This upright of a desktop CNC router's travelling gantry carries the cross drive. Heights are from the bench, lengths from the front of its foot. It must travel 400 mm between end plates 510 mm apart, and overhang the rear one, which is 75 mm high there.

Two bearing blocks on a shaft at 34 mm height sit inside it at 19.5 and 86.5 mm, each with M4 threads on a pattern 48 mm high and 15 mm long, and one 4 mm dowel midway between the lower two. A cross member with 11 mm tongues has its underside at 70 mm. Two 16 mm cross shafts end here at 120 mm, at heights of 209 and 309 mm, loaded to 80 N. Midway an M12 screw runs in an 8 x 22 x 7 mm bearing, thrusting 430 N at worst; its motor stands outside on two 34 x 8.5 mm feet, 53.5 mm apart. Between them a retainer, a 3 mm steel plate on two screws 33 mm apart, one above the bearing and one below, keeps the bearing in its pocket. A back panel reaches from 166 to 334 mm. We need 200 a year.

Both faces of this upright have to locate something, so it is routed from 12 mm birch plywood on its inner face, then turned over. The foot is 106 mm long, which leaves 404 mm of travel. Behind it the outline climbs from about 83 mm height, so the upright passes over the 75 mm end plate, and the post can reach behind the foot, where the cross shafts are.

The shafts press into blind seats of 15.92 mm, 9 mm deep, and the 3 mm left outside shuts them in without collars. The cross member gets a housing 11.1 mm high and 3 mm deep, across the whole foot.

On the outer face, the bearing's pocket is 6.8 mm deep and leaves a 5.2 mm web as its shoulder. Housings 2 mm deep place the motor's feet. The rear edge is straight and has four pilots for the back panel. Small holes take a terminal strip, a cable clip and a tie. The front edge leans back 8 degrees to a 42 mm round.

The model, in OpenSCAD:

```openscad
// Motor side, lying with its outer face up; x runs back from the front of the foot, y up from the bench.

$fn = 96;
eps = 0.01;

PLY = 12;
THIN = 9;
HOUSING = 3;  // depth of housings in the frame
SHALLOW = 2;  // and of the housings for the motor's feet
TONGUE_FIT = 0.1;
WOOD_PRESS = 0.1;  // seats are this much under the bearings
SHAFT_PRESS = 0.08;  // and the shafts that are pressed into them
DOG_BONE = 3;  // corner reliefs of stopped housings
DOG_BONE_IN = 1;
BIG = 3.5;  // wood screws
SMALL = 3;
BIG_LENGTH = 30;
WOOD_CLEAR = [[SMALL, 3.2], [BIG, 3.8]];
PILOT = [[SMALL, 2.1], [BIG, 2.5]];
PILOT_SPARE = 1;
CLEAR = [[3, 3.4], [4, 4.5]];  // metric screws
DOWEL_HOLE = 4.1;
LEAD_IN = 0.5;
EAR_FILLET = 3.5;  // inside corners of the outlines keep the cutter's round
SHAFT_D = 16;
Y_SHAFT_Z = 34;
Y_SCREW_Z = 53;
FOOT_LENGTH = 106;
FOOT_BOTTOM = 4;
FOOT_FRONT_TOP = 112;
FOOT_REAR_TOP = 84;
KNEE = [65, 171];
HEEL = [145, 140];
GANTRY_TOP = 334;
GANTRY_LEAN = 8;
GANTRY_ROUND = 42;
X_AXIS_X = 120;
X_SCREW_Z = 259;
X_SHAFT_PITCH = 100;
X_SHAFT_Z = [X_SCREW_Z - X_SHAFT_PITCH / 2, X_SCREW_Z + X_SHAFT_PITCH / 2];
X_SEAT_DEPTH = 9;  // the shafts are pressed into bored blind seats, and shut in between the sides
BACK_HEIGHT = 168;
BACK_Z = GANTRY_TOP - BACK_HEIGHT / 2;
BACK_SCREW_Z = [for (k = [0:3]) 48 * (k - 1.5)];
CROSS_TONGUE = 11;
CROSS_SCREW_X = [for (k = [0:3]) 25 * (k - 1.5)];
Y_BLOCK_X = [for (s = [-1, 1]) FOOT_LENGTH / 2 + s * 33.5];
TIE_HOLE = 4;
TIE_HOLE_AT = [130, 137];
STRIP_AT = [92, 120];
POLE_PITCH = 8;
SIDE_CLIP = [85, 89];  // holds the cable that leaves the strip
STRIP_HOLES = [[-POLE_PITCH, 0], [POLE_PITCH, 0]];
AXIS_HEIGHT = 17;  // of a block's bore above its mounting face
BLOCK_BOLT_ACROSS = 48;
BLOCK_BOLT_ALONG = 15;
BLOCK_BOLTS = [for (s = [-1, 1], t = [-1, 1]) [s * BLOCK_BOLT_ACROSS / 2, t * BLOCK_BOLT_ALONG / 2]];  // across, along
CROSS_Z = Y_SCREW_Z + AXIS_HEIGHT;
BEARING = [8, 22, 7];  // 608
BEARING_FREE = 17;
BEARING_PROUD = 0.2;  // the locating bearing stands out of its pocket, so that the retainer always clamps it
BEARING_POCKET = BEARING[2] - BEARING_PROUD;
RETAINER_HOLES = [[0, -16.5], [0, 16.5]];
MOUNT_SIZE = 62;
SPACER_WIDTH = 34;
SPACER_TONGUE = 8.5;
SPACER_Y = [for (s = [-1, 1]) s * (MOUNT_SIZE - THIN) / 2];
SPACER_SCREW_X = [-11, 11];
SPACER_SCREWS = [for (y = SPACER_Y, x = SPACER_SCREW_X) [x, y]];

function pilot_depth(length, passed) = length - passed + PILOT_SPARE;

function shifted(points, centre) = [for (p = points) centre + p];

function dog_bones(field) = [
    for (x = [field[0] + DOG_BONE_IN, field[2] - DOG_BONE_IN],
         y = [field[1] + DOG_BONE_IN, field[3] - DOG_BONE_IN]) [x, y]
];

function spacer_housings(centre) =
    let (along = (SPACER_WIDTH + TONGUE_FIT) / 2,
         across = (SPACER_TONGUE + TONGUE_FIT) / 2,
         middle = (MOUNT_SIZE - SPACER_TONGUE) / 2)
    [for (y = [-middle, middle])
        [centre[0] - along, centre[1] + y - across, centre[0] + along, centre[1] + y + across]];

FRAME_PILOT_DEPTH = pilot_depth(BIG_LENGTH, PLY - HOUSING);
SIDE_SCREW = [X_AXIS_X, X_SCREW_Z];
SIDE_SHAFTS = [for (z = X_SHAFT_Z) [X_AXIS_X, z]];
SIDE_HOUSING = [-eps, CROSS_Z - TONGUE_FIT / 2, FOOT_LENGTH + eps, CROSS_Z + CROSS_TONGUE + TONGUE_FIT / 2];
SIDE_CROSS_SCREWS = [for (x = CROSS_SCREW_X) [FOOT_LENGTH / 2 + x, CROSS_Z + PLY / 2]];
SIDE_BLOCK_BOLTS = [for (x = Y_BLOCK_X, b = BLOCK_BOLTS) [x + b[1], Y_SHAFT_Z + b[0]]];
SIDE_DOWELS = [for (x = Y_BLOCK_X) [x, Y_SHAFT_Z - BLOCK_BOLT_ACROSS / 2]];
SIDE_PILOTS = [for (z = BACK_SCREW_Z) [HEEL[0], BACK_Z + z, PLY / 2]];

// Turns cutters for the outer face over to the inner face.
module inner_face() {
    translate([0, 0, PLY]) mirror([0, 0, 1]) children();
}

// Holes from the outer face; through, if they have no depth.
module holes(points, d, depth = PLY + eps) {
    for (p = points)
        translate([p[0], p[1], PLY - depth]) cylinder(d = d, h = depth + eps);
}

// Clearance holes for wood screws, countersunk on the outer face.
module screw_holes(points, size) {
    holes(points, lookup(size, WOOD_CLEAR));
    for (p = points)
        translate([p[0], p[1], PLY - size]) cylinder(r1 = 0, r2 = size + eps, h = size + eps);
}

// Blind holes into the back edge, each given by its mouth.
module bores(mouths, d, depth) {
    for (mouth = mouths)
        translate(mouth - [depth, 0, 0]) rotate([0, 90, 0]) cylinder(d = d, h = depth + eps);
}

// Field [x0, y0, x1, y1] sunk into the outer face.
module rebate(field, depth) {
    translate([field[0], field[1], PLY - depth])
        cube([field[2] - field[0], field[3] - field[1], depth + eps]);
}

// Holes with a lead-in, for what is pushed or pressed into them.
module seats(points, d, depth) {
    holes(points, d, depth);
    for (p = points)
        translate([p[0], p[1], PLY - LEAD_IN])
            cylinder(r1 = d / 2, r2 = d / 2 + LEAD_IN + eps, h = LEAD_IN + eps);
}

// Pocket of the locating bearing, pilots of its retainer and housings of the motor spacers.
module drive_seat(centre) {
    seats([centre], BEARING[1] - WOOD_PRESS, BEARING_POCKET);
    holes([centre], BEARING_FREE);
    holes(shifted(RETAINER_HOLES, centre), lookup(SMALL, PILOT));
    for (field = spacer_housings(centre)) {
        rebate(field, SHALLOW);
        holes(dog_bones(field), DOG_BONE, SHALLOW);
    }
    inner_face() screw_holes(shifted(SPACER_SCREWS, centre), SMALL);
}

module outline() {
    brow_x = KNEE[0] + (GANTRY_TOP - KNEE[1]) * tan(GANTRY_LEAN);
    round_centre = [brow_x + GANTRY_ROUND * tan((90 - GANTRY_LEAN) / 2), GANTRY_TOP - GANTRY_ROUND];
    offset(r = -EAR_FILLET) offset(delta = EAR_FILLET)
        polygon([
            [0, FOOT_BOTTOM],
            [FOOT_LENGTH, FOOT_BOTTOM],
            [FOOT_LENGTH, FOOT_REAR_TOP],
            HEEL,
            [HEEL[0], GANTRY_TOP],
            for (a = [90:2:180 - GANTRY_LEAN]) round_centre + GANTRY_ROUND * [cos(a), sin(a)],
            KNEE,
            [0, FOOT_FRONT_TOP]
        ]);
}

// A gantry side with its outer face up.
module side_blank() {
    difference() {
        linear_extrude(PLY) outline();
        inner_face() {
            rebate(SIDE_HOUSING, HOUSING);
            seats(SIDE_SHAFTS, SHAFT_D - SHAFT_PRESS, X_SEAT_DEPTH);
        }
        screw_holes(SIDE_CROSS_SCREWS, BIG);
        holes(SIDE_BLOCK_BOLTS, lookup(4, CLEAR));
        holes(SIDE_DOWELS, DOWEL_HOLE);
        bores(SIDE_PILOTS, lookup(BIG, PILOT), FRAME_PILOT_DEPTH);
    }
}

difference() {
    side_blank();
    drive_seat(SIDE_SCREW);
    holes([TIE_HOLE_AT], TIE_HOLE);
    holes(concat(shifted(STRIP_HOLES, STRIP_AT), [SIDE_CLIP]), lookup(SMALL, PILOT));
}
```
